- Outer face, top and bottom of an insulated chamber door.
- Datum: centre of the door's front face; x across, z up, depth going back.
- Flat side panels close the door. Their inner faces are at x ±397.5. They are 980 mm high and 81 mm deep, with 46.5 mm radius at both front corners.
- A glazed window, 279 × 369 mm, is centred on the datum and comes flush to the back of the skin.
- A cover frame round the glass is held by four M5 screws at x ±142, z ±187. Their far side can't be reached after assembly.
- Foam is poured behind the skin and bonds to it.
- Outside air 10 to 35 °C. The door is pushed and leaned on by hand.
- 12 a year.

The foam will bond to this skin and stiffen it, so thin sheet is enough. I use 1.5 mm DC01, which forms well and welds to the side panels. Paint after welding protects it.

One sheet makes front, top and bottom. It is laser-cut flat, then its two corners are rolled to 45 mm inside, which matches the panels' 46.5 mm outside. No seam crosses the front, and the side panels are welded on. The sheet is 795 mm wide and ends flush with the panels' back edges.

The window opening is 280 × 370 mm, half a millimetre clear of the glass all round, with 14 mm corners. Beside each corner a 6.4 mm hole takes a self-clinching M5 nut, since 1.5 mm can't hold a useful thread. About 5 mm of sheet remains between hole and opening. The two back edges are broken by 0.5 mm for the hands.

The model, in OpenSCAD:

```openscad
// Door skin. The brief's datum, the centre of the door's front face, lies at (0, -375, -40) here; x runs across, y back and z up.

$fn = 192;
eps = 0.01;

EDGE_BREAK = 0.5;  // on cut edges that a hand meets, where the piece is too large to tumble

CHAMBER_X = 400;
CHAMBER_TOP = 450;
CHAMBER_LOW = -530;
CHAMBER_MID = (CHAMBER_TOP + CHAMBER_LOW) / 2;
SKIN_T = 1.5;
SIDE_T = 2.5;
CHAMBER_Y = 375;
SEAM_Y = -290;
SEAM = 8;
CHAMBER_R = 45;  // inside each bend
DOOR_BACK = SEAM_Y - SEAM / 2;
WRAP_X = CHAMBER_X - SIDE_T;
WINDOW = [280, 370];
WINDOW_R = 14;
CLINCH_HOLE = 6.4;

module rounded(width, height, radius) {
    offset(r = radius)
        square([width - 2 * radius, height - 2 * radius], center = true);
}

// A rounded outline centred on the door's back, so that its front half follows the bends.
// x is the part's y, and y its z.
module bent(inset) {
    translate([DOOR_BACK, CHAMBER_MID])
        rounded(
            2 * (DOOR_BACK + CHAMBER_Y - inset),
            CHAMBER_TOP - CHAMBER_LOW - 2 * inset,
            CHAMBER_R + SKIN_T - inset
        );
}

// The section of the bent sheet, with the outer edges of its lips broken.
module folded() {
    difference() {
        intersection() {
            bent(0);
            polygon([
                [-CHAMBER_Y - eps, CHAMBER_LOW],
                [DOOR_BACK - EDGE_BREAK, CHAMBER_LOW],
                [DOOR_BACK, CHAMBER_LOW + EDGE_BREAK],
                [DOOR_BACK, CHAMBER_TOP - EDGE_BREAK],
                [DOOR_BACK - EDGE_BREAK, CHAMBER_TOP],
                [-CHAMBER_Y - eps, CHAMBER_TOP]
            ]);
        }
        bent(SKIN_T);
    }
}

// The window and the clinch holes around it, seen from the front.
module front_openings() {
    rounded(WINDOW[0], WINDOW[1], WINDOW_R);
    for (x = [-1, 1], z = [-1, 1])
        translate([x * (WINDOW[0] / 2 + 2), z * (WINDOW[1] / 2 + 2)])
            circle(d = CLINCH_HOLE);
}

difference() {
    rotate([90, 0, 90])
        linear_extrude(height = 2 * WRAP_X, center = true)
            folded();
    translate([0, -CHAMBER_Y + SKIN_T + eps, CHAMBER_MID])
        rotate([90, 0, 0])
            linear_extrude(height = SKIN_T + 2 * eps)
                front_openings();
}
```
